To change a saw blade, the operator takes off the guard's front sheet. Four spacers between the fixed back wall and this sheet have to hold it; please design the spacer.

The back wall is 5 mm stainless sheet, and the spacer may be welded to it. The front sheet is 3 mm thick with 6.6 mm holes, and must sit 72 mm from the back wall, flush with a rim of the same depth. Measured from the hole's centre, the largest blade comes within 29 mm and the rim within 34.

The sheet weighs 6 kg, and a small water manifold hangs on it. Everything is drenched with gritty water, and the screws are undone often. We use 480 a year.

Round bar is the simplest spacer: it needs no orientation when it is welded, and water runs off it. It is 304, like the wall, so it welds cleanly and doesn't rust.

The diameter is 16 mm. This leaves 5 mm of steel round an M6 thread and 21 mm to the largest blade. The load is slight, about 15 N of sheet weight on each post.

The length is 72 mm, so the front sheet lies on posts and rim together and isn't bent when the screws are tightened.

One end is tapped M6, 14 mm deep. An M6 x 12 screw through the 3 mm sheet uses 9 mm of it. The screws are stainless too, and stainless can seize in a 304 thread, above all with grit in it. So at each blade change the threads must be wiped clean and dry, and the screws given fresh medium thread lock. It lubricates the thread as the screw goes in, then keeps grit out and holds the screw while the saw shakes; anti-seize paste would let it work loose. The hole is blind, so slurry can't creep in from the back. Saw, drill and tap are all the work it needs.

CAD program (CadQuery, mm):

```python
"""Guard post."""

import cadquery as cq

GUARD_DEPTH = 72
GUARD_POST_D = 16

result = (
    cq.Workplane("XY")
    .circle(GUARD_POST_D / 2)
    .extrude(GUARD_DEPTH)
    .faces(">Z")
    .workplane()
    .hole(6, 14)
)
```
